Two of these uprights hold the push handle of a 70 kg medical cart, so 120 are needed a year. Each rises from a steel foot with a flat top 30 mm across, whose 15 mm long spigot is turned to suit the leg, and ends level in the mouth of a steel handlebar tube with a 25.6 mm bore; the bar's centreline is 729 mm above the foot's top, its mouth is 60 mm behind the foot's axis, and the leg enters it by 30 mm. Someone pushing hard puts 200 N on the bar, half on each leg, and the finish is wiped with disinfectant.

A single bent tube joins the foot to the bar without a corner joint. Round steel tube of 25.4 mm slides into the 25.6 mm bore, and mild steel welds to both neighbours.

The push bends the leg most at the foot: 100 N x 729 mm = 73 N m. With a 2 mm wall the section modulus is about 800 mm³, so the stress is 91 MPa against a yield of 235.

The bend has a 50 mm centreline radius, about twice the tube's diameter. The level end runs 90 mm back from the upright's axis. The bend uses 50 of that and leaves 40 mm straight, enough for the 30 mm in the bar and 10 mm in front of its mouth for the weld. Both legs are the same piece, bent in one plane, so the bender needs one setting.

The part in CadQuery (millimetres):

```python
"""Handle leg."""

import cadquery as cq

DECK = 132
HANDLE_X = -424
HANDLE_Z = 899
HANDLE_SEAM = -484
HANDLE_D = 25.4
HANDLE_WALL = 2
HANDLE_R = 50
BOW_LAP = 30
FOOT_H = 38

LEG_H, LEG_BACK = HANDLE_Z - DECK - FOOT_H, HANDLE_X - HANDLE_SEAM + BOW_LAP

path = (
    cq.Workplane("XZ")
    .moveTo(0, 0)
    .lineTo(0, LEG_H - HANDLE_R)
    .tangentArcPoint((-HANDLE_R, LEG_H), relative=False)
    .lineTo(-LEG_BACK, LEG_H)
)

result = (
    cq.Workplane("XY")
    .circle(HANDLE_D / 2)
    .circle(HANDLE_D / 2 - HANDLE_WALL)
    .sweep(path)
)
```
